- Takes the RF current from the end of a slowly turning capacitor shaft, and pushes the shaft forward so that its shoulder stays seated.
- Datum: the shaft's axis and the outer face of the insulating frame it passes through, in mm.
- Shaft: ends in a silver-graphite tip of 5 diameter, whose face stands 4 off the frame. It turns 180° at about 6 rpm and has 0.1 end float.
- A matching tip, 5 across and 1 thick, is soldered to this part.
- Fixing: two M3 screws in the frame, ±4 across, 30 below the axis. A copper strap, 16 wide, is clamped on top of this part and reaches up to 25 below the axis.
- Current: up to 15 A rms at 13.56 MHz.
- Screw heads of 7.6 diameter at ±28, 28 below, differ by up to 2.3 kV; keep 10 away from them.
- Two per unit, 600 a year.

One strip can be both conductor and spring, which saves a separate brush and coil spring. Phosphor bronze is springy and solderable, and 10 µm of silver takes much of the current at 13.56 MHz.

The strip is 16 mm wide, like the strap clamped on it, and stays 16 mm from the screw heads at the other potential. From its flat foot it steps out 5 mm, which is the 4 mm of the shaft's tip plus 1 mm for its own. The arm then runs 22 mm up to the axis and 5 mm past it, so the tip is fully backed.

At 0.5 mm thick, the arm alone gives 3 × 110,000 × 0.167 / 22³ = 5.2 N per mm of preset, and the step makes it softer. The 0.1 mm float then changes the force by half a newton at most. The preset itself is to be set by measured force.

The upper bend turns through 95°, which brings the free arm 1.9 mm nearer the frame at the axis. With a plain 90° the arm would stand 5 mm off the frame, just where the two tips meet, so it would press with no force and the 0.1 mm float could open the contact under current. With the step and the 3 mm of foot above the strap bending too, the rate is 110,000 × 0.167 / (25³ / 3 + 22² × 5) = 2.4 N/mm, so the measuring starts from about 4.6 N. That force turns the arm back by about 6° at the axis, so the tips meet within about 1° of flat.

Laser cutting and two bends of 1 mm inside radius form it.

The model, in CadQuery:

```python
"""Contact spring. Presses its contact tip on the shaft's: carries the RF current and keeps the shaft's shoulder seated."""

import cadquery as cq

M3_CLEAR = 3.4
SPRING_T = 0.5
SPRING_W = 16
SPRING_BEND = 1
SPRING_RISE = 5
SPRING_PRESET = 1.9  # the free arm is so much nearer the frame at the axis
SPRING_ARM = 22
SPRING_TIP = 5
FOOT_AT, FOOT_PITCH, FOOT_EDGE = 30, 8, 5
FOOT_HOLES = [(-FOOT_PITCH / 2, -FOOT_AT), (FOOT_PITCH / 2, -FOOT_AT)]

mid = SPRING_T / 2
back, front = -SPRING_ARM - mid, -SPRING_ARM + mid
# Drawn free: the upper bend turns through 95 degrees, so the arm leans toward the frame
lean = SPRING_PRESET / -front
skew = (1 + lean ** 2) ** 0.5  # the leaning arm's thickness along z, over the sheet's
arm_end = SPRING_RISE - lean * (SPRING_TIP - front)
bend_top = SPRING_RISE + SPRING_T * (lean + skew)
corner = cq.selectors.NearestToPointSelector

spring = (
    cq.Workplane("YZ", origin=(-SPRING_W / 2, 0, 0))
    .polyline([
        (-FOOT_AT - FOOT_EDGE, 0),
        (front, 0),
        (front, SPRING_RISE),
        (SPRING_TIP, arm_end),
        (SPRING_TIP + SPRING_T * lean / skew, arm_end + SPRING_T / skew),
        (back, bend_top),
        (back, SPRING_T),
        (-FOOT_AT - FOOT_EDGE, SPRING_T),
    ])
    .close()
    .extrude(SPRING_W)
    # inside of the bends
    .edges(corner((0, back, SPRING_T)) + corner((0, front, SPRING_RISE)))
    .fillet(SPRING_BEND)
    # outside of the bends
    .edges(corner((0, front, 0)) + corner((0, back, bend_top)))
    .fillet(SPRING_BEND + SPRING_T)
    # foot holes
    .copyWorkplane(cq.Workplane("XY"))
    .pushPoints(FOOT_HOLES)
    .circle(M3_CLEAR / 2)
    .cutThruAll()
)

result = spring
```
